- Round cap over each side of a robot's head. It also holds the front and rear head shells together there.
- Datum: end face of the ring that the two shells form, 104 mm across, on the ear's axis.
- The ring carries four barbs, 12 mm wide, at top, bottom, front and rear. Each rises to radius 53.5 at 2 mm below the end face, stays there to 2.6 mm, and falls away by 4.2 mm.
- The head drops away round the ring: at 58 mm radius it lies about 15 mm below the end face at top and bottom, and about 23 mm in front and behind.
- No visible screws. It must come off for service and must not turn.
- Room: 5 mm beyond the end face, 125 mm across.
- Wiped daily, touched by visitors.
- 800 a year; one shape for both sides.

A snap-on cap answers both jobs, because a closed ring round the barbs hoops the shells together without screws.

Inside the rim runs a bead of 53 mm radius. It must pass barbs of 53.5, so the rim stretches by 0.5 / 53 = 0.9 %, which ABS stands repeatedly. Behind the barbs, sloping faces on both sides let it come off again with a firm pull.

The pod is black ABS with a 2.5 mm face and 2.75 mm side walls, 112 mm across at the face and widening by 6 degrees per side toward the rim, which also frees it from the tool; only the bead has to be stripped off the core. The face edge is rounded to 3.5 mm for hands and cloths.

The rim is curved like a saddle: 10 mm deep at top and bottom, where the head is close, and 20 mm in front and behind, where it falls away. So the pod must not turn. Two small keys sit either side of the top barb with 0.2 mm of play. The shape is symmetrical front to rear, so one moulding fits both ears.

The model, in CadQuery:

```python
"""Ear pod. Its outer face lies on z = 0, 2.6 mm outside the end face of the head's ring; z points away from the head and y up."""

import math
import cadquery as cq

WALL = 2.5  # mouldings
SIDES = (1, -1)  # either side of the middle, to the front and the rear of the head
EAR_D = 115
EAR_RING = 104
EAR_DEEP = (10, 22)
EAR_LAND = 20  # depth of the flats on the pod's rim, where it is gated
BARB_WIDE = 12
EAR_BEAD = ((54.2, 4.7), (53, 5.7), (53, 6.3), (54.5, 9.2))


def tan(angle):
    return math.tan(math.radians(angle))


def turned(profile):
    return cq.Workplane("XZ").polyline(profile).close().revolve(360, (0, 0), (0, 1))


def ear_body(inset):
    r = EAR_D / 2 - 1.5 - inset
    deep = EAR_DEEP[1] + 2
    body = turned([(0, -inset), (r, -inset), (r + deep * tan(6), -inset - deep), (0, -inset - deep)])
    return body.faces(">Z").edges().fillet(3.5 - inset)


def ear_saddle():
    """The pod's rim follows the head."""
    r = EAR_D / 2 + 2
    return (
        cq.Workplane("XZ")
        .moveTo(-r, -EAR_DEEP[1])
        .threePointArc((0, -EAR_DEEP[0]), (r, -EAR_DEEP[1]))
        .lineTo(2 * r, -r)
        .lineTo(2 * r, -2 * r)
        .lineTo(-2 * r, -2 * r)
        .lineTo(-2 * r, -r)
        .close()
        .extrude(EAR_D, both=True)
    )


def make_ear_pod():
    pod = ear_body(0).cut(ear_body(WALL))
    pod = pod.union(turned([(r, -deep) for r, deep in EAR_BEAD]))

    # two keys clock it on the upper barb
    keys = (
        cq.Workplane("XY", origin=(0, EAR_RING / 2, -EAR_BEAD[2][1]))
        .pushPoints([(s * (BARB_WIDE / 2 + 0.95), 0) for s in SIDES])
        .box(1.5, EAR_BEAD[0][0] - EAR_RING / 2, EAR_BEAD[2][1] + 1 - WALL, centered=(True, False, False))
    )
    pod = pod.union(keys).cut(ear_saddle())

    below = cq.Workplane("XY").workplane(offset=-EAR_LAND).rect(2 * EAR_D, 2 * EAR_D).extrude(-EAR_D)
    return pod.cut(below)


result = make_ear_pod()
```
